In a robot joint's motor, this hollow shaft links rotor, reducer and brake at up to 3,000 rpm. Need: 300 a year. Positions run from the shaft's front end.
- 0 to 6.5: reducer cam, 15 mm bore with flats 14 apart.
- 7 to 10: lip seal for 17 mm.
- 11 to 16 and 33.5 to 38.5: ball bearings, 17 mm bore, pressed on.
- 17 to 33: magnet ring, 28 mm bore, glued.
- From 40: brake disc and friction washers with 14 mm bores, pressed against the shaft by a spring of 800 N and an M14 x 0.5 nut that ends at 46.1.
- A separate 10 mm tube passes right through. Its bush, 11 mm outside and 6 long, sits in the rear end.
- Torque: 1.5 N m peak.

All seats share one axis, so the shaft is turned from C45 and its 17 mm journals are ground to 17.01 mm. That gives the bearings their press and the seal a smooth track.

Diameters fall from the middle outward, so every part slides on from its own end. The magnet ring's seat is 27.95 mm, 0.05 under its bore for glue, and a 29.45 mm collar stops the ring. Low shoulders of 19 mm stop the bearings' inner rings only.

In front, a 14.97 mm end with flats 13.95 mm apart drives the cam. At the rear, the step from 17 to 14 mm is the face that the brake's friction washers press on.

The bore is 10.5 mm, 0.25 mm clear of the tube all round, and opens to 11 mm for the bush. There the thread leaves the thinnest wall, about 1.2 mm. The spring's 800 N on 46 mm² is 17 MPa, so it holds easily.

CAD program (build123d, mm):

```python
"""Rotor shaft 70. Its front end lies at z = -13.5; the brief's positions run from there toward -z."""

from dataclasses import dataclass
from build123d import *

SIDES = (-1, 1)
FIT = 0.03  # play of a spigot in its bore
BOND = 0.05  # play of a glued seat
JOURNAL = 0.01  # k6, ground
LEAD_IN = 0.3
SHELL = 5
BAND_LAND = 2
RUN_GAP = 0.5
DUCT_W = 16
BOARD_T, COVER_LIFT, PLATE_T, SEAL_T, PILOT = 1.2, 3, 1.5, 3, 1.5
STAR_T = 1.5
CLUTCH_THREAD, CLUTCH_WASHER, CLUTCH_SPRING, CLUTCH_NUT = (14, 0.5), (20, 0.5), (28, 0.8, 1.6), (29, 1.2, 2)  # the brake disc's slip clutch; the spring's outside, thickness and fitted height
SHAFT_BORE = 10.5
TUBE_BUSH = (11, 6)


@dataclass(frozen=True)
class Module:
    """One size of joint module. z is its axis, 0 the end of the link that holds it."""
    d: float
    bore: float
    frame: int  # size of the strain wave gear
    ratio: int
    rated: float
    peak: float
    speed: float
    race: tuple  # crossed roller bearing: pitch circle, width
    flange_t: float
    head: tuple  # screws of a pitch joint's head: thread, circle
    radial: tuple  # thread, length
    band_w: float
    cup_l: float
    spline_w: float
    pilot_d: float
    tie: tuple  # thread, length, count, circle
    hub: tuple  # flexspline's hub: outside, bore, thickness
    hub_screws: tuple  # thread, length, circle
    hub_pins: tuple  # diameter, length
    motor: tuple  # stator's outside, air gap's diameter, stack, end turns, rotor's bore
    ball: tuple  # rotor bearings: bore, outside, width
    brake: bool
    poles: int  # contacts, and wires, for each pole of its supply

    r = property(lambda m: m.d / 2 + SHELL)
    encoder_d = property(lambda m: m.bore + 2)  # the joint's two encoder rings are sized from this
    track_d = property(lambda m: m.ball[0] + 14)  # rim of the motor's encoder ring
    band_z = property(lambda m: BAND_LAND + m.band_w / 2)
    shaft_end_d = property(lambda m: m.ball[0] - (2 if m.brake else 1.5))
    flats = property(lambda m: m.shaft_end_d - 1)  # on the rotor shaft, for the cam
    flange_z = property(lambda m: m.race[1] + RUN_GAP)
    face_z = property(lambda m: m.flange_z + m.flange_t)
    socket_screws_z = property(lambda m: m.flange_z + m.flange_t / 2)
    gear_l = property(lambda m: m.cup_l - m.spline_w)
    front_z = property(lambda m: PILOT - m.cup_l)
    front_ball_z = property(lambda m: m.front_z - SEAL_T - 1 - m.ball[2])
    stack_z = property(lambda m: m.front_ball_z - 1 - m.motor[2])
    wall_z = property(lambda m: m.stack_z - m.motor[3] - 0.5)
    rear_ball_z = property(lambda m: m.stack_z - 0.5 - m.ball[2])
    room_z = property(lambda m: m.rear_ball_z - 1.5)
    star_z = property(lambda m: m.room_z - 0.5 - STAR_T * m.brake)
    collar_z = property(lambda m: m.star_z - (CLUTCH_WASHER[1] + CLUTCH_SPRING[2]) * m.brake)
    tail_z = property(lambda m: m.collar_z - (CLUTCH_NUT[2] if m.brake else 1.5))
    magnet_z = property(lambda m: m.tail_z - 2)
    board_z = property(lambda m: m.magnet_z - 1.6)
    plate_z = property(lambda m: m.board_z - BOARD_T - COVER_LIFT)
    depth = property(lambda m: PLATE_T + 2.5 - m.plate_z)
    brake_r = property(lambda m: m.d / 2 - 12)
    duct_w = property(lambda m: min(DUCT_W, m.head[1] / 2 - 6))
    plug_x = property(lambda m: m.d / 2 - 17.5)
    parts_z = property(lambda m: m.board_z - BOARD_T)
    rear_r = property(lambda m: m.tie[3] / 2 - 0.5)


J70 = Module(70, 9, 20, 100, 60, 107, 180, (48, 10), 7, (4, 50), (3, 10), 7, 22, 7.5, 55, (3, 35, 12, 62), (32, 16, 7), (4, 20, 24), (5, 20), (56, 40, 16, 3.5, 28), (17, 26, 5), True, 3)


def contour(profile):
    """Corners (radius, z) of a turned profile given as (diameter, z) or (diameter, z, chamfer)."""
    points, out = [Vector(p[0] / 2, p[1]) for p in profile], []
    for k, p in enumerate(points):
        size = profile[k][2] if len(profile[k]) > 2 else 0
        out += [p + (q - p).normalized() * size for q in (points[k - 1], points[(k + 1) % len(points)])] if size else [p]
    return [(round(p.X, 4), round(p.Y, 4)) for p in out]


def outline(points, plane=Plane.XY, radii=None):
    """A face through these corners; radii: {corner's index: fillet radius}."""
    with BuildSketch(plane) as sketch:
        with BuildLine():
            Polyline(*points, close=True)
        make_face()
        for k, r in (radii or {}).items():
            fillet(sketch.vertices().sort_by_distance(Vector(*points[k]))[0], r)
    return sketch.sketch


def turn(profile, mode=Mode.ADD):
    revolve(outline(contour(profile), Plane.XZ), Axis.Z, mode=mode)


def block(x0, x1, y0, y1, z0, z1, mode=Mode.ADD):
    with Locations(((x0 + x1) / 2, (y0 + y1) / 2, (z0 + z1) / 2)):
        Box(abs(x1 - x0), abs(y1 - y0), abs(z1 - z0), mode=mode)


def rotor_shaft_profile(m, stock=0):
    """stock: what the lathe leaves on the journals for the grinder."""
    end, journal, seat, bore = m.shaft_end_d, m.ball[0] + JOURNAL + stock, m.motor[4] - BOND, SHAFT_BORE
    top, rear, collar, bush = -m.gear_l + 1, m.rear_ball_z + m.ball[2], m.ball[0] + 2, m.tail_z + TUBE_BUSH[1]
    tail, shoulder = (CLUTCH_THREAD[0], m.room_z) if m.brake else (end - BOND, m.star_z)
    return [(bore, top, LEAD_IN), (end - FIT, top, LEAD_IN), (end - FIT, m.front_z + 0.5), (journal, m.front_z + 0.5, LEAD_IN), (journal, m.front_ball_z), (collar, m.front_ball_z),
            (collar, m.front_ball_z - 0.4), (max(seat + 1.5, collar + 1), m.front_ball_z - 0.4), (max(seat + 1.5, collar + 1), m.stack_z + m.motor[2]), (seat, m.stack_z + m.motor[2]),
            *([(seat, m.stack_z, LEAD_IN), (collar, m.stack_z), (collar, rear)] if seat > collar + 1 else [(seat, rear, 0.5)]),
            (journal, rear), (journal, shoulder, LEAD_IN), (tail, shoulder), (tail, m.tail_z, LEAD_IN), (TUBE_BUSH[0], m.tail_z, LEAD_IN), (TUBE_BUSH[0], bush), (bore, bush)]


m = J70

with BuildPart() as shaft:
    turn(rotor_shaft_profile(m))
    for s in SIDES:
        block(-m.d, m.d, s * (m.flats - BOND) / 2, s * m.d, m.front_z + 0.5, 0, Mode.SUBTRACT)

result = shaft.part
```
